- The fixed, wetted half of a rotary valve: it joins one syringe to nine tubes.
- Datum: the flat sealing face and the valve's axis; angles from horizontal.
- Rotor: pressed on with 130 N; its groove, 1.2 mm wide, runs from the axis to radius 5 mm.
- Tubes: 1/4-28 UNF flat-bottom fittings, entering radially at −45°, 0°, 30°, 60°, 90°, 120°, 150°, 180° and 225°; they need the thread full to a depth of 5 mm, counted from the mouth of its 0.7 mm chamfer.
- Syringe: from below, 7 mm ahead of the face. 1/4-28 nose, 10.3 mm to its shoulder, its thread starting 1.8 mm from the tip, its tip 7.5 mm below the axis, on a washer 5.6 mm across and 1.8 thick when squeezed.
- Through M3 screws: radius 15, −22.5° and 202.5°. Behind: M2.5 screws, radius 14.5, 15° and 165°; 2.5 mm pins, radius 15, 45° and 135°. In front: M2.5 screws 6 mm above and 11 mm below the axis.
- 0.6 MPa; dilute acids and bleach.
- 1,500 a year.

Acids and bleach together rule out ordinary stainless steel, and threads and a lapped face need a stiff plastic. PPSU bears both liquids and turns well. At this volume it is turned from bar, with the ports indexed on the lathe.

The 30° spacing sets the diameter. At 37 mm, with threads 5 mm deep, the walls between ports are 0.85 mm at their thinnest; at 36 mm they would be 0.6. The ports lie 10.5 mm ahead of the sealing face. Passages of 1.1 mm lead inward to 1.2 mm holes on a 10 mm circle, where the rotor's groove meets them.

The underside is flat, 17 mm below the axis. The syringe's shoulder then stops 0.8 mm short, so the nose seals on its washer. Tip and washer give a port 11.3 mm deep.

The sealing face is finished and lapped after all drilling, so no burr scores the rotor.

The part in CadQuery (millimetres):

```python
"""Valve stator. The sealing face is finished after all holes, and lapped.

Origin: the valve's axis at the front face; z runs back to the sealing face, at 21, and y points up.
"""

import math
import cadquery as cq

UNF = 6.35  # 1/4-28 UNF, the standard of flangeless fittings and syringe noses
UNC = 2.845  # 4-40 UNC, not used here
PITCH = {2: 0.4, 2.5: 0.45, 3: 0.5, 4: 0.7, 5: 0.5, UNF: 0.907, UNC: 0.635}  # M5 is a fine thread
TAP_DRILL = {2: 1.6, 2.5: 2.05, 3: 2.5, 4: 3.3, UNF: 5.5}
DRILL_POINT = 140
MOUTH = 0.2  # chamfer at tapped and pin holes
PIN_SLIP = 2.55
SYRINGE_X, SYRINGE_Z = -12.5, 99.5
LINER_BORE = 1.5
WASHER_T = 2
WASHER_SQUEEZE = 0.2
VALVE_Z, VALVE_D = 107, 37
RING_L = 5.5
STATOR_L = 21
VALVE_EDGE = 0.3
PORT_X = -16
PORTS = (-45, 0, 30, 60, 90, 120, 150, 180, 225)
PORT_DEPTH, PORT_THREAD, PORT_MOUTH = 6.4, 5, 7.8  # 1/4-28 UNF flat-bottom ports; the thread is full to its end, so that a fitting's ferrule reaches the floor
PORT_PASSAGE, FACE_PASSAGE, FACE_EDGE, PORT_CIRCLE = 1.1, 1.2, 0.05, 10
VALVE_FLAT = 1.5  # along the underside: the cap of any syringe clears it by 0.8, and the nose seats on the washer
SYRINGE_PORT_DEPTH = SYRINGE_Z + WASHER_T - WASHER_SQUEEZE - VALVE_Z + VALVE_D / 2 - VALVE_FLAT
SYRINGE_PORT_THREAD = 9.9  # to the tap's tip; less its lead, the full thread runs 0.8 past the seated nose's
CAP_SCREWS, CAP_SCREW_THREAD = [(0, 6), (0, -11)], 7.2
STATOR_X = -RING_L - STATOR_L
VALVE_PIN_DEPTH = 3.8
STATOR_THREAD = 6
STATOR_SCREW_D = 3.2


def polar(radius, angle):
    return radius * math.cos(math.radians(angle)), radius * math.sin(math.radians(angle))


VALVE_SCREWS = [polar(15, angle) for angle in (-22.5, 202.5)]  # midway between two ports
STATOR_SCREWS = [polar(14.5, angle) for angle in (15, 165)]
VALVE_PINS = [polar(15, angle) for angle in (45, 135)]


def facing(normal, point, x_dir):
    """A workplane on a face that looks along the normal."""
    return cq.Workplane(cq.Plane(origin=point, xDir=x_dir, normal=normal))


def point_length(d):
    return d / 2 / math.tan(math.radians(DRILL_POINT / 2))


def drilled_depth(size, thread):
    """A blind hole runs on past its thread, for the tap's lead."""
    return round(thread + 1.5 * PITCH[size] + 0.1, 2)


def turned(wall):
    """Closes a wall of (radius, z) on its axis and revolves it."""
    corners = [(0, wall[0][1])] + wall + [(0, wall[-1][1])] * bool(wall[-1][0])
    return cq.Workplane("XZ").polyline(corners).close().revolve(360, (0, 0, 0), (0, 1, 0))


def sunk(wall):
    """A round hole for cutEach; wall: (radius, depth) from the mouth inward."""
    tool = turned([(r, -depth) for r, depth in wall]).val()
    return lambda loc: tool.moved(loc)


def drilled_hole(d, depth, mouth=MOUTH):
    return sunk([(d / 2 + mouth, 0), *[(d / 2, mouth)] * bool(mouth), (d / 2, depth), (0, depth + point_length(d))])


def tapped_hole(size, thread, mouth=MOUTH):
    core, depth = TAP_DRILL[size], drilled_depth(size, thread)
    return sunk([(size / 2 + mouth, 0), *[(size / 2, mouth)] * bool(mouth), (size / 2, thread), (core / 2, thread), (core / 2, depth), (0, depth + point_length(core))])


def port_hole(depth, thread, mouth=PORT_MOUTH):
    """1/4-28 UNF with a flat bottom."""
    core = TAP_DRILL[UNF] / 2
    return sunk([(mouth / 2, 0), (UNF / 2, (mouth - UNF) / 2), (UNF / 2, thread), (core, thread), (core, depth)])


def cylinder_wall(d, start, end, edge):
    """(radius, z) of a cylinder that is chamfered at both ends."""
    return [(d / 2 - edge, start), (d / 2, start + edge), (d / 2, end - edge), (d / 2 - edge, end)]


FLAT_Y = VALVE_FLAT - VALVE_D / 2


def valve_flat():
    """What the flat takes off the stator."""
    return (
        cq.Workplane("XY")
        .box(VALVE_D, VALVE_D, STATOR_L, centered=(True, True, False))
        .translate((0, FLAT_Y - VALVE_D / 2, 0))
    )


STATOR_WALL = cylinder_wall(VALVE_D, 0, STATOR_L, VALVE_EDGE)
PORT_Z, SYRINGE_PORT_Z = PORT_X - STATOR_X, SYRINGE_X - STATOR_X
FACE_HOLES = [polar(PORT_CIRCLE / 2, angle) for angle in PORTS]
FACE_HOLE_DEPTH, CENTRE_HOLE_DEPTH = STATOR_L - PORT_Z + 0.6, STATOR_L - SYRINGE_PORT_Z
PORT_PASSAGE_DEPTH, SYRINGE_PASSAGE_DEPTH = (VALVE_D - PORT_CIRCLE) / 2, 0.7 - FLAT_Y

stator = turned(STATOR_WALL).cut(valve_flat())

for angle in PORTS:
    stator = (
        stator.copyWorkplane(facing((*polar(1, angle), 0), (*polar(VALVE_D / 2, angle), PORT_Z), (0, 0, 1)))
        .pushPoints([(0, 0)])
        .cutEach(port_hole(PORT_DEPTH, PORT_THREAD), True)
        .pushPoints([(0, 0)])
        .hole(PORT_PASSAGE, PORT_PASSAGE_DEPTH)
    )

stator = (
    stator.copyWorkplane(facing((0, -1, 0), (0, FLAT_Y, SYRINGE_PORT_Z), (1, 0, 0)))
    .pushPoints([(0, 0)])
    .cutEach(port_hole(SYRINGE_PORT_DEPTH, SYRINGE_PORT_THREAD, UNF + 2 * MOUTH), True)
    .pushPoints([(0, 0)])
    .cutEach(drilled_hole(LINER_BORE, SYRINGE_PASSAGE_DEPTH, 0), True)
)

stator = (
    stator.copyWorkplane(cq.Workplane("XY", origin=(0, 0, STATOR_L)))  # the sealing face
    .pushPoints([(0, 0)])
    .cutEach(drilled_hole(FACE_PASSAGE, CENTRE_HOLE_DEPTH, FACE_EDGE), True)
    .pushPoints(FACE_HOLES)
    .cutEach(drilled_hole(FACE_PASSAGE, FACE_HOLE_DEPTH, FACE_EDGE), True)
    .pushPoints(VALVE_SCREWS)
    .hole(STATOR_SCREW_D, STATOR_L)
    .pushPoints(VALVE_PINS)
    .cutEach(drilled_hole(PIN_SLIP, VALVE_PIN_DEPTH), True)
    .pushPoints(STATOR_SCREWS)
    .cutEach(tapped_hole(2.5, STATOR_THREAD), True)
)

stator = (
    stator.copyWorkplane(facing((0, 0, -1), (0, 0, 0), (1, 0, 0)))
    .pushPoints([(x, -y) for x, y in CAP_SCREWS])  # seen from the front, the plane's y points down
    .cutEach(tapped_hole(2.5, CAP_SCREW_THREAD), True)
)

result = stator
```
